This plate joins a customer's servo motor to the neck of an inline gearhead. Take the neck's end face as datum.

- Neck: 62.98 mm diameter, 9.5 mm long, with four M4 threads on a 51 mm circle.
- Behind the datum a clamp ring of 37 mm diameter turns with the motor shaft, from 4 to 15 mm. It is already fitted when your plate goes on. Its M4 cap screw has a 7 mm head, lies 14 mm off the axis and 9.5 mm behind the datum, and sweeps 40.3 mm.
- The shaft socket's floor lies 16 mm in front of the datum.
- Motor: pilot 60 mm, four M5 screws on 75 mm, shaft 14 x 40 mm.

The dealer must reach the clamp screw with a hex key from the side, and coolant mist must stay out afterwards. The plate carries 9 N m at an emergency stop. We need 3,000 a year.

The motor shaft sets the thickness. It is 40 mm long and the socket floor is 16 mm ahead of the datum, so the motor face must lie at least 24 mm behind it. I put it at 24.5, and with 2.5 mm of overlap on the neck the plate is 27 mm thick.

It is 73 mm square, sawn from aluminium 6061-T6. The stepped bore is turned, then the holes are milled and the plate is anodised. The 4 mm web has a 42 mm bore, so it passes over the clamp screw's head. Behind it a 56 mm cavity gives the ring room to turn.

The motor recess is 60.06 mm, deliberately loose, because the clamped shaft centres the motor. A 9 mm key passage lies 15 mm off the axis and ends in an M10 x 1 thread for a plug. So far off centre, the wall is thick enough for 10 mm of thread.

CAD program (CadQuery, mm):

```python
"""Adapter C."""

import math
import cadquery as cq

EDGE, LEAD = 0.3, 0.5  # broken edge, lead-in chamfer
PILOT_PLAY = 0.06  # the motor's shaft is clamped first and centres the motor in its looser recess
PITCH = {5: 0.8}
CLEARANCE = {4: 4.5}
COUNTERBORE = {4: 7.5}
FINE = 1  # pitch of collars and plugs

screw = 4
neck = 63
clamp_at = 9.5
adapter_circle, adapter_bore, adapter_web = 51, 42, 4
plug = 10
PLUG_LENGTH = 8  # DIN 906

square, corners, thick = 73, 93, 27
pilot, pilot_depth, cavity = 60, 4, 56
circle, thread = 75, 5
plug_offset, screw_angle, overlap = 15, 45, 2.5

# z = 0 is the end of the neck that carries the adapter.
front, back, web = overlap, overlap - thick, -adapter_web

plate = (
    cq.Workplane("XY", origin=(0, 0, back))
    .rect(square, square)
    .extrude(thick)
    .intersect(cq.Workplane("XY", origin=(0, 0, back)).circle(corners / 2).extrude(thick))
)

# Stepped bore, half section (r, z) from front to back
r_neck, r_bore, r_cavity, r_pilot = neck / 2, adapter_bore / 2, cavity / 2, (pilot + PILOT_PLAY) / 2
bore = (
    cq.Workplane("XZ")
    .polyline([
        (0, front),
        (r_neck + EDGE, front), (r_neck, front - EDGE),
        (r_neck, 0),
        (r_bore + EDGE, 0), (r_bore, -EDGE),
        (r_bore, web + EDGE), (r_bore + EDGE, web),
        (r_cavity, web),
        (r_cavity, back + pilot_depth + EDGE), (r_cavity + EDGE, back + pilot_depth),
        (r_pilot, back + pilot_depth),
        (r_pilot, back + LEAD), (r_pilot + LEAD, back),
        (0, back),
    ])
    .close()
    .revolve(360, (0, 0, 0), (0, 1, 0))
)
plate = plate.cut(bore)

# Screw seats and adapter screws
screw_seats = (
    cq.Workplane("XY", origin=(0, 0, back))
    .polarArray(adapter_circle / 2, screw_angle, 360, 4)
    .circle(COUNTERBORE[screw] / 2)
    .extrude(web - back)
)
adapter_screws = (
    cq.Workplane("XY", origin=(0, 0, web))
    .polarArray(adapter_circle / 2, screw_angle, 360, 4)
    .circle(CLEARANCE[screw] / 2)
    .extrude(adapter_web)
)
plate = plate.cut(screw_seats).cut(adapter_screws)

# Motor screws
depth = 2 * thread
drill = round(thread - PITCH[thread] + 0.01, 1)
deep = depth + 2 * PITCH[thread]
mouth = thread + 0.3
tapped = (
    cq.Workplane("XZ")
    .polyline([
        (0, 0), (mouth / 2, 0), (thread / 2, (mouth - thread) / 2), (thread / 2, depth),
        (drill / 2, depth), (drill / 2, deep), (0, deep + drill / 2 * math.tan(math.radians(20))),
    ])
    .close()
    .revolve(360, (0, 0, 0), (0, 1, 0))
    .val()
)
motor_screws = (
    cq.Workplane("XY", origin=(0, 0, back))
    .polarArray(circle / 2, 45, 360, 4)
    .eachpoint(lambda loc: tapped.moved(loc), useLocalCoordinates=True)
)
plate = plate.cut(motor_screws)

# Key passage and plug thread
plug_place = (plug_offset, square / 2, -clamp_at)
key_passage = cq.Workplane("XZ", origin=plug_place).circle((plug - FINE) / 2).extrude(square / 2 - 4)
plug_thread = (
    cq.Workplane("XY", origin=plug_place)
    .polyline([
        (0, 0), (plug / 2 + 1, 0), (plug / 2, -1),
        (plug / 2, -(PLUG_LENGTH + 2)), (0, -(PLUG_LENGTH + 2)),
    ])
    .close()
    .revolve(360, (0, 0, 0), (0, 1, 0))
)
plate = plate.cut(key_passage).cut(plug_thread)

result = plate
```
